We need the side plate of a worm drive in a push-together toy, one on each side, 60,000 a year.

Datum is the centre of the front cross axle. A second cross axle lies 24 mm behind it at the same height. Both are 4.8 mm across with arms of 1.8 mm, and neither may turn in the plate. The drive axle, of the same section, turns at 34 rpm 8 mm behind the datum.

A bearing block is keyed to the front axle and a motor mount to the rear one. The worm pushes on one or the other, 8 mm above the axles, with 25 N running and 75 N stalled. The drive axle takes the opposite force. Each plate carries half.

The plate has an 8 mm layer. The worm, 9.6 mm in diameter with its axis 8 mm up, reaches 0.8 mm into that layer from 4 to 20 mm behind the datum. The motor mount fills the layer from 20 to 28 mm behind the datum, from 4.3 mm up, and the face of the motor stands at 28 mm. Children assemble it by hand, indoors.

At a stall the thrust tries to turn the block or mount with 75 x 8 = 600 N·mm, 300 on each plate. So the front and rear holes are crosses, and the plate ties the two axles into one frame. Their middle 5.4 mm grips the axle lightly all round, and both mouths widen so that a child can start the axle.

The drive axle runs in a round 4.9 mm hole with 0.1 mm of clearance. Another round hole follows at 16 mm.

The long arm is 7.4 mm high, so it stays under the worm where that bulges into the layer, and 0.6 mm under the motor mount. Its round end stops 0.3 mm short of the motor. The short arm rises one hole at the datum, ahead of the worm's end.

I mould it in ABS, which is stiff and holds the size of the crosses. Pockets 3 mm deep from both faces leave a 1.8 mm web between the holes, so no thick section sinks.

CAD program (CadQuery, mm):

```python
"""L beam. Its cross holes keep the bearing block and the motor mount from turning under the worm's thrust."""

import math
import cadquery as cq

PITCH = 8
BEAM_W = 7.4
BEAM_T = 7.8
HOLE = 4.9
CBORE = 6.2
CBORE_H = 0.8
TUBE = 7.2  # the wall round a pin hole, between the pockets
POCKET_W_BENT = 4.6
POCKET_H = 3.0
AXLE = 4.8
ARM = 1.8
AXLE_LEAD = 1.2
GRIP = 0.04  # interference of the stiffer and the smaller fits
PLAY = 0.2  # clearance of the system's running fits
DRAFT = 1
DRAFT_FINE = 0.6  # in bores and on deep cores
MOUNT_AT = 3 * PITCH
TAPER = math.tan(math.radians(DRAFT_FINE))


def cross(plane, arm, across):
    """Section of the system's cross axle, or of a hole for it."""
    a, r = arm / 2, across / 2
    t = math.sqrt(r**2 - a**2)
    return (
        plane.moveTo(t, -a)
        .threePointArc((r, 0), (t, a))
        .lineTo(a, a)
        .lineTo(a, t)
        .threePointArc((0, r), (-a, t))
        .lineTo(-a, a)
        .lineTo(-t, a)
        .threePointArc((-r, 0), (-t, -a))
        .lineTo(-a, -a)
        .lineTo(-a, -t)
        .threePointArc((0, -r), (a, -t))
        .lineTo(a, -a)
        .close()
    )


def cross_room():
    """The room of a cross hole through a beam: its middle grips lightly all round and leaves the frame no play; it widens toward both mouths."""
    arm, across = ARM - GRIP / 2, AXLE - GRIP
    seat = BEAM_T / 2 - AXLE_LEAD
    widening = 2 * AXLE_LEAD * math.tan(math.radians(3 * DRAFT))
    land = cross(cq.Workplane("XY"), arm, across).extrude(seat, both=True)
    start = cross(cq.Workplane("XY", origin=(0, 0, seat)), arm, across)
    mouth = cross(start.workplane(offset=AXLE_LEAD), arm + widening, across + widening).loft(ruled=True)
    return land.union(mouth).union(mouth.mirror("XY"))


def pin_hole():
    """The room of a pin hole along z, drafted from the middle and counterbored."""
    seat, mouth = BEAM_T / 2 - CBORE_H, BEAM_T / 2 + PLAY
    bored = [(HOLE / 2 + TAPER * seat, seat), (CBORE / 2 - 2 * TAPER, seat), (CBORE / 2, mouth), (0, mouth)]
    return (
        cq.Workplane("XZ")
        .polyline([(r, -z) for r, z in bored[::-1]] + [(HOLE / 2, 0)] + bored)
        .close()
        .revolve(360, (0, 0), (0, 1))
    )


def pocket_outline(plane, width, tube):
    """Section of a pocket between the walls of two neighbouring holes."""
    x = PITCH / 2 - math.sqrt(tube**2 - width**2) / 2
    waist = (PITCH - tube) / 2
    return (
        plane.moveTo(x, -width / 2)
        .threePointArc((waist, 0), (x, width / 2))
        .lineTo(-x, width / 2)
        .threePointArc((-waist, 0), (-x, -width / 2))
        .close()
    )


def pockets():
    """The pockets in both faces between two neighbours along x."""
    draft = 2 * POCKET_H * math.tan(math.radians(DRAFT))
    floor = cq.Workplane("XY", origin=(0, 0, BEAM_T / 2 - POCKET_H))
    core = pocket_outline(floor, POCKET_W_BENT - draft, TUBE + draft).workplane(offset=POCKET_H)
    core = pocket_outline(core, POCKET_W_BENT, TUBE).loft(ruled=True)
    return core.mirror("XY", union=True)


def outline(plane, width):
    """Both arms with their round ends."""
    h = width / 2
    d = h * math.sqrt(0.5)
    return (
        plane.moveTo(h, PITCH)
        .threePointArc((0, PITCH + h), (-h, PITCH))
        .lineTo(-h, 0)
        .threePointArc((-d, -d), (0, -h))
        .lineTo(MOUNT_AT, -h)
        .threePointArc((MOUNT_AT + h, 0), (MOUNT_AT, h))
        .lineTo(h, h)
        .close()
    )


top, corner, end = (0, PITCH), (0, 0), (MOUNT_AT, 0)  # the round hole of the short arm, then the two cross holes at the ends of the long arm

# the inner corner is rounded by the draft in the upper half and sharp in the lower
upper = outline(cq.Workplane("XY"), BEAM_W).extrude(BEAM_T / 2, taper=DRAFT)
lower = outline(
    cq.Workplane("XY", origin=(0, 0, -BEAM_T / 2)),
    BEAM_W - BEAM_T * math.tan(math.radians(DRAFT)),
).workplane(offset=BEAM_T / 2)
lower = outline(lower, BEAM_W).loft(ruled=True)
result = upper.union(lower)

pocket = pockets()
result = result.cut(pocket.rotate((0, 0, 0), (0, 0, 1), 90).translate((0, PITCH / 2, 0)))
for n in range(3):
    result = result.cut(pocket.translate((PITCH * (n + 0.5), 0, 0)))

for x, y in [top, (PITCH, 0), (2 * PITCH, 0)]:
    result = result.cut(pin_hole().translate((x, y, 0)))

for x, y in [corner, end]:
    result = result.cut(cross_room().translate((x, y, 0)))
```
